- Ties the two front legs of a dining table below its end drawer, and carries the drawer as it slides. There is no apron at this end.
- Datum: the drawer's running level, on the plane through both leg axes.
- Legs: faces 495 mm apart, each with twin mortises 10.2 thick and 41 deep, 15 mm either side of the plane, for tenons 40 high centred 30 mm down. One 10 mm peg crosses both, 20 mm in from the leg's face and 35 mm down.
- Runners carry on at the same level; they start 30.5 mm behind the plane.
- The drawer front's lip hangs 15 mm below the running level, its back 37.5 mm ahead of the plane.
- Load: a push on the table puts 54 Nm into each end. The drawer holds 5 kg.
- Seen from the front; 120 a year.

With no apron above it, this rail has to resist racking as well as carry the drawer. It is a 60 mm square of oak, sawn and then routed. Its front stays 7.5 mm behind the drawer's lip, and its back comes within 0.5 mm of the runners, so the drawer crosses almost no gap.

Each end has two tenons, 10 mm thick, 40 mm high and 40 mm long. Twin tenons give four glued cheeks where a single one gives two. The peg hole is the weakest section: 54 Nm over about 4,500 mm³ is 12 MPa, well below oak's 90 MPa or so. The peg also holds the joint shut should the glue fail.

The top stays flat and square as the running face. The lower front edge, which is seen, has a bead with a quirk above it and a 4 mm step below.

The part in FreeCAD (millimetres):

```python
"""Drawer rail, centred on the origin, which is 30 mm below the drawer's running level; the front looks to -y."""

import math

import FreeCAD as App
import Part
from FreeCAD import Vector

SIDES = (-1, 1)
TOP_L = 1610
LEG_X = 285
BLOCK = 75
END_SPAN = 2 * LEG_X - BLOCK
APRON_SETBACK = 7.5
MOULD_H, MOULD_R, QUIRK, RAIL_FILLET = 12, 8, 3, 4
RAIL, RAIL_DROP = BLOCK - 2 * APRON_SETBACK, 133  # side of the square rail, and its centre's depth; drops are measured down from the underside of the table top
TENON_T, TENON_L = 10, 40
RAIL_TENON_H = 40
TWINS = (-15, 15)  # centres of twin tenons
PEG_D = 10
PEG_INSET = 20
RAIL_PEG_DROP = 138


def centred_box(length, width, height, y=0):
    return Part.makeBox(length, width, height, Vector(-length / 2, y - width / 2, -height / 2))


def moulding(face_y, edge_z):
    """What the quirked bead takes off a rail's lower outer edge."""

    def point(y, z):
        return Vector(-TOP_L / 2, face_y + y, edge_z + z)

    mid = MOULD_R * (1 - math.sqrt(0.5))
    bead = Part.Wire([
        Part.makeLine(point(0, MOULD_R), point(0, -MOULD_R)),
        Part.makeLine(point(0, -MOULD_R), point(MOULD_R, -MOULD_R)),
        Part.makeLine(point(MOULD_R, -MOULD_R), point(MOULD_R, 0)),
        Part.Arc(point(MOULD_R, 0), point(mid, mid), point(0, MOULD_R)).toShape(),
    ])
    quirk = Part.makePolygon([
        point(0, MOULD_H - QUIRK),
        point(QUIRK, MOULD_H),
        point(0, MOULD_H),
        point(0, MOULD_H - QUIRK),
    ])
    return [Part.Face(wire).extrude(Vector(TOP_L, 0, 0)) for wire in (bead, quirk)]


pegs = [
    Part.makeCylinder(
        PEG_D / 2,
        2 * RAIL,
        Vector(end * (END_SPAN / 2 + PEG_INSET), -RAIL, RAIL_DROP - RAIL_PEG_DROP),
        Vector(0, 1, 0),
    )
    for end in SIDES
]

tenons = [centred_box(END_SPAN + 2 * TENON_L, TENON_T, RAIL_TENON_H, y) for y in TWINS]

rail = centred_box(END_SPAN, RAIL, RAIL)
for cutter in moulding(-RAIL / 2, RAIL_FILLET - RAIL / 2):
    rail = rail.cut(cutter)
rail = rail.multiFuse(tenons)
for peg in pegs:
    rail = rail.cut(peg)

result = rail.removeSplitter()
Part.show(result)
```
